We need the part that closes the outer end of an ion gauge's vacuum tube and carries its plug-on electronics head. Heights are from the tube's end face.

- Tube: 304L, 25.4 mm outside, 22.9 mm bore, counterbored 24.2 x 0.4 mm. No leak, no crevice.
- Seven Kovar eyelets: feet 2.94 mm across and 1.5 mm long, shoulders outward at 3.4 mm. Centres (0, 0), (±5.56, 0), (±3, ±7.24).
- Head: 33 mm bore, seat at 7.62 mm. Its 3.7 mm key at +X, 14.5 mm from the axis, must engage before the contacts meet the pins, 3 mm above the seat. An M3 lock screw at -Y, 15.4 mm high, backs out 1 mm.
- A loose flange ring below, 41.5 mm bore, must stay captive.
- Room: a 22.3 mm socket enters to 9.7 mm; a board lies at 18.9 mm.

Expect high vacuum, 10 bar absolute by mistake, and 200 °C bakes. 2,000 a year.

A backfill to 10 bar absolute puts 0.9 MPa across a plate with seven 3 mm holes. At 2.2 mm thick it sees 1.24 x 0.9 x 11.45² / 2.2² = 30 MPa. The middle row, at 5.56 mm pitch, leaves 46 % of the metal, so I count 66 MPa against about 170 MPa yield for annealed 304L. The same steel as the tube also welds to it readily.

I turn it from bar, then drill and mill. A 1.25 mm lip matches the tube's wall, and the weld melts its 0.4 mm centring step, so no crevice stays.

The 42.5 mm rim seats the head and traps the ring. Above it, a 32.85 mm collar slides in the head's bore with 0.15 mm of play. It is 10.8 mm tall, so the key enters 7.8 mm before the contacts meet the pins. The 4 mm keyway flares to 6.4 mm to catch the key. The lock groove is 0.6 mm deep, so 1 mm of retreat frees the head.

CAD program (build123d, mm):

```python
"""Header. Pin plate and collar in one. Z = 0 is the plate's vacuum face, 1.2 above the tube's end face. The rim stops the head and traps the bolt ring; the lock screw bears in the groove."""

from build123d import *

TUBE_D = 25.4
TUBE_BORE = 22.9
TUBE_Z = 4.6
TUBE_L = 35
STEP_D = 24.15
STEP_H = 0.4
LIP_H = 1.2
HEADER_T, WELL_D = 2.2, 21
HEADER_Z = TUBE_Z + TUBE_L + LIP_H
SEAL_HOLE = 3
PIN_D = 1
WIRE = 0.2
SET_DOWN = 0.02
GRID_D = 8
POST_D = 1
POST_X = (GRID_D + WIRE + POST_D) / 2 - SET_DOWN
GRID_PIN_X = POST_X + (POST_D + PIN_D) / 2 - SET_DOWN
FILAMENT_D = 0.125
FILAMENT_GAP = 2.5
FILAMENT_SPAN = 6
FILAMENT_Y = GRID_D / 2 + WIRE + FILAMENT_GAP
BESIDE_PIN = (PIN_D + FILAMENT_D) / 2 - SET_DOWN
PINS = [(0, 0), (-GRID_PIN_X, 0), (GRID_PIN_X, 0)] + [  # collector, grid, front filament, rear filament
    (i * FILAMENT_SPAN / 2, j * (FILAMENT_Y + BESIDE_PIN)) for j in (-1, 1) for i in (-1, 1)]
HEAD_Z = 49.5
BASE_T = 2.28
BASE_Z = HEAD_Z - BASE_T
LOCK_Z = 5.5
COLLAR_D, COLLAR_BORE, COLLAR_H, COLLAR_CHAMFER, RIM_D, RIM_T = 32.85, 26, 10.8, 0.5, 42.5, 1.5
COLLAR_Z = BASE_Z - HEADER_Z
GROOVE_D, GROOVE_W, GROOVE_Z, RAMP_L = 31.6, 3.6, HEAD_Z + LOCK_Z - HEADER_Z, 2.2
KEYWAY_W = 4
KEYWAY_LEAD = 1.2

top, groove_top, groove_foot = COLLAR_Z + COLLAR_H, GROOVE_Z + GROOVE_W / 2, GROOVE_Z - GROOVE_W / 2
with BuildPart() as header:
    with BuildSketch(Plane.XZ):
        Polygon((COLLAR_BORE / 2, COLLAR_Z), (COLLAR_D / 2, COLLAR_Z), (COLLAR_D / 2, groove_foot - RAMP_L),
                (GROOVE_D / 2, groove_foot), (GROOVE_D / 2, groove_top), (COLLAR_D / 2, groove_top),
                (COLLAR_D / 2, top), (COLLAR_BORE / 2, top), align=None)
    revolve()
    chamfer(header.edges().group_by(Axis.Z)[-1].sort_by(SortBy.RADIUS)[-1], COLLAR_CHAMFER)
    with BuildSketch(Plane.YZ), Locations((0, top)):  # the keyway and its flared mouth
        Rectangle(KEYWAY_W, 2 * COLLAR_H)
        RegularPolygon(KEYWAY_W / 2 + KEYWAY_LEAD, 4)
    extrude(amount=COLLAR_D, mode=Mode.SUBTRACT)
    with BuildSketch(Plane.XZ):
        Polygon((0, 0), (TUBE_BORE / 2, 0), (TUBE_BORE / 2, -LIP_H - STEP_H), (STEP_D / 2, -LIP_H - STEP_H),
                (STEP_D / 2, -LIP_H), (TUBE_D / 2, -LIP_H), (TUBE_D / 2, COLLAR_Z - RIM_T),
                (RIM_D / 2, COLLAR_Z - RIM_T), (RIM_D / 2, COLLAR_Z), (WELL_D / 2, COLLAR_Z),
                (WELL_D / 2, HEADER_T), (0, HEADER_T), align=None)
    revolve()
    with Locations(PINS):
        Hole(SEAL_HOLE / 2)

result = header.part
```
